The upper of two plates that clamp the eight 25 mm booms of a camera drone; their mid-planes are 33 mm apart. 500 a year, for dry outdoor use.

Positions in mm from the hub's centre, with x along the tail boom:
- Booms radiate every 45° from x. Each has M3 clamp screws at 49 and 107 along it, 15.5 to either side. They come from below and end in this plate, where no spanner reaches.
- M3 posts for the battery at (±22, ±82).
- M3 posts for a circuit board at radius 45, −22.5°, and radius 67.5, 10.5°; both repeat every 90°.
- M3 rubber mounts at radius 31.8 on the x and y axes.
- Motor wires pass down through the middle.
- Three small radios are tied to the outer edge, midway between booms.
- A landing leg passes up to 150 N, 355 outside a boom's outer screws.
- Low weight matters.

The plate must join 48 fixing points and weigh little, so it becomes a lattice: 2 mm 7075-T6 sheet, laser-cut and anodised, 224 mm across its flats. The 32 clamp screws end in self-clinching nuts, in 4.2 mm holes.

Two ribs, each 9.5 mm wide, follow every boom along its rows of screws, with windows between and beside them. A landing puts 150 × 355 = 53 N m into a boom. Over 33 mm that is 1,610 N in each plate, and 42 MPa through two ribs of 9.5 × 2. If the clamps tilt, the ribs also bend locally; that could reach yield and needs a drop test.

The battery posts lie 22 mm off the boom's axis, just outside the ribs, so each gets an eye of 4.8 mm radius. The central opening is a cross. Its four arms let the wires down, and the corners between them carry the rubber mounts.

CAD program (build123d, mm):

```python
"""Top plate."""

import math
from collections import defaultdict
from build123d import *

PLATE = 2
M3_HOLE = 3.2
NUT_HOLE = 4.2
EYE = 4.8  # radius of a plate round a screw: the edge distance that a clinch nut asks
CORNER = 2
CLAMP = 15.5  # from a tube's axis to the clamp's screws, and to its faces
BOOMS = 8
SECTOR = 360 / BOOMS
HUB_CLAMPS = (49, 107)
HUB_FLAT = 112
HUB_FLAT_HALF = 19
WINDOW_FROM, WINDOW_TO, WINDOW_W, RIB_EDGE = 54.5, 103, 21, 20
TOP_OPENING = [(18, -18), (32, -18), (43.5, -9), (43.5, 9), (32, 18)]  # one arm of the cross
BOARD_PITCH = 45
RING_POSTS = [(45, -22.5), (67.5, 10.5)]  # radius and angle, four of each
POSTS = [(x, y) for x in (-22, 22) for y in (-82, 82)]


def turned(point, angle):
    c, s = math.cos(math.radians(angle)), math.sin(math.radians(angle))
    return (point[0] * c - point[1] * s, point[0] * s + point[1] * c)


def around(points, count, start=0):
    return [turned(p, start + 360 / count * k) for k in range(count) for p in points]


def clamp_holes(*stations):
    """The screws of clamps that stand along x."""
    return [(x, y) for x in stations for y in (-CLAMP, CLAMP)]


HUB_HOLES = around(clamp_holes(*HUB_CLAMPS), BOOMS)
BOARD_HOLES = around([(BOARD_PITCH / 2, BOARD_PITCH / 2)], 4)
STACK_HOLES = [turned(p, SECTOR) for p in BOARD_HOLES]
RING_HOLES = around([turned((r, 0), a) for r, a in RING_POSTS], 4)


def corners(sketch):
    """The vertices of a sketch at which two edges meet at an angle."""
    ends = defaultdict(list)
    spot = lambda p: (round(p.X, 3) + 0.0, round(p.Y, 3) + 0.0)
    for edge in sketch.edges():
        for t in (0, 1):
            ends[spot(edge @ t)].append(edge % t)
    return [v for v in sketch.vertices() if len(ways := ends[spot(v)]) == 2 and abs(ways[0].dot(ways[1])) < 0.995]


def holes(points, d):
    """Through holes along z, in the open part."""
    with Locations(*points):
        Hole(d / 2)


def hub_lattice(nose):
    """Rim, paired ribs and windows that both hub plates share; nose is the inner radius of a wedge window."""
    half = math.radians(SECTOR / 2)
    apex = RIB_EDGE / math.sin(half)
    spread = (WINDOW_TO - apex) * math.tan(half)
    with BuildSketch() as wedge:
        Polygon((apex, 0), (WINDOW_TO, -spread), (WINDOW_TO, spread), align=None)
        fillet(wedge.vertices().sort_by(Axis.X)[0], nose)
    with BuildSketch() as lattice:
        Polygon(*around([(HUB_FLAT, -HUB_FLAT_HALF), (HUB_FLAT, HUB_FLAT_HALF)], BOOMS), align=None)
        fillet(lattice.vertices(), EYE)
        with PolarLocations((WINDOW_FROM + WINDOW_TO) / 2, BOOMS):
            RectangleRounded(WINDOW_TO - WINDOW_FROM, WINDOW_W, CORNER, mode=Mode.SUBTRACT)
        with PolarLocations(0, BOOMS, SECTOR / 2):
            add(wedge.sketch, mode=Mode.SUBTRACT)
    return lattice.sketch


lattice = hub_lattice(3)
with BuildPart() as plate:
    with BuildSketch() as outline:
        add(lattice)
        with Locations(*POSTS, *RING_HOLES[1::2]):
            Circle(EYE)
        with BuildSketch(mode=Mode.SUBTRACT) as opening:
            Polygon(*around(TOP_OPENING, 4, SECTOR), align=None)
            fillet(opening.vertices(), EYE)
        fillet(corners(outline), CORNER)
    extrude(amount=PLATE)
    holes(HUB_HOLES, NUT_HOLE)
    holes(POSTS + RING_HOLES + STACK_HOLES, M3_HOLE)

result = plate.part
```
